- Job: front wall of the box on top of a wafer rinser-dryer. It carries two resistivity monitors and the emergency stop.
- Datum: middle of the bottom edge, front face; x right, z up.
- Rest of the box, all PP: side walls with inner faces at x ±185 mm, a roof with its underside at z 165, and a 10 mm floor that meets the back at z 0 to 10.
- Monitors centred at x ±93, z 83. Each has a 143 × 114 frame on the front, held by M3 screws from behind on 124 × 94. Its display and keys reach back through an area of 94 × 56.
- Stop station centred at x 0, z 81: four M4 screws on 28 × 54 from the front, and three 1.5 mm² wires through its middle. Its case, 68 × 68, overlaps the monitor frames, so it stands on a spacer of 42 × 66 × 6 between them.
- Legend plate 76 × 16 × 1.5, centred at z 21. The monitor frames overlap its upper corners.
- Load: the stop button is struck by hand.
- 150 a year.

The rest of the box is polypropylene. This wall is a plate of the same, 370 × 165 × 10 mm, and is welded to it. It is routed, which suits flat work at 150 a year.

Each monitor gets one opening of 112 × 82 mm instead of separate holes for display and keys. At least 15 mm of plate still lies behind the frame all round, and the 3.4 mm screw holes lie in that border.

The two openings leave a strip 74 mm wide between them. The stop station is mounted there, so a blow on the button lands on solid plate. Its four M4 threads run through the full 10 mm, so no nuts are needed behind. A 14 mm hole in the middle passes the wires.

The legend lies in a pocket 1.5 mm deep, exactly its own thickness, with 0.2 mm of play all round. Left on the surface, it would hold the monitor frames off the plate where they overlap it.

CAD program (FreeCAD, mm):

```python
"""Top front, drawn lying on its back: x is the brief's x, y is its z (up), and z runs from the back face at 0 to the front face at 10."""

import FreeCAD as App
import Part
from FreeCAD import Vector

SIDES = (-1, 1)


def grid(xs, ys):
    return [(x, y) for x in xs for y in ys]


def four(x, y):
    return grid((-x, x), (-y, y))


def shifted(points, by):
    return [(by[0] + x, by[1] + y) for x, y in points]


CLEAR = {3: 3.4, 4: 4.5, 5: 5.5, 6: 6.6, 8: 9, 10: 11}  # clearance holes
PP = 10
TOP_H = 175
MONITOR_X = 93
MONITOR_Z = 83
MONITOR_SCREWS = four(62, 47)
STOP_Z, LEGEND, LEGEND_Z, LEGEND_R = 81, (76, 16, 1.5), 21, 2
HEAD_HALF = 185
ESTOP_FIXINGS = four(14, 27)
ESTOP_ENTRY = 14


def drill(places, d, depth):
    """Cylinders from z = 0 up, one at each (x, y)."""
    return [Part.makeCylinder(d / 2, depth, Vector(x, y, 0)) for x, y in places]


def pocket(size, r, at, z0, z1):
    """A block centred on (x, y), its upright edges rounded."""
    corner = Vector(at[0] - size[0] / 2, at[1] - size[1] / 2, z0)
    block = Part.makeBox(size[0], size[1], z1 - z0, corner)
    upright = [e for e in block.Edges if e.BoundBox.ZLength > (z1 - z0) / 2]
    return block.makeFillet(r, upright)


middles = [(s * MONITOR_X, MONITOR_Z) for s in SIDES]
front = Part.makeBox(2 * HEAD_HALF, TOP_H - PP, PP, Vector(-HEAD_HALF, 0, 0))

cuts = []
for at in middles:
    cuts.append(pocket((112, 82), 6, at, 0, PP))
    cuts += drill(shifted(MONITOR_SCREWS, at), CLEAR[3], PP)
cuts += drill(shifted(ESTOP_FIXINGS, (0, STOP_Z)), 4, PP)
cuts += drill([(0, STOP_Z)], ESTOP_ENTRY, PP)
cuts.append(pocket((LEGEND[0] + 0.4, LEGEND[1] + 0.4), LEGEND_R, (0, LEGEND_Z), PP - LEGEND[2], PP))  # the legend plate lies in it, under the bezels' edges

result = front.cut(cuts)
Part.show(result)
```
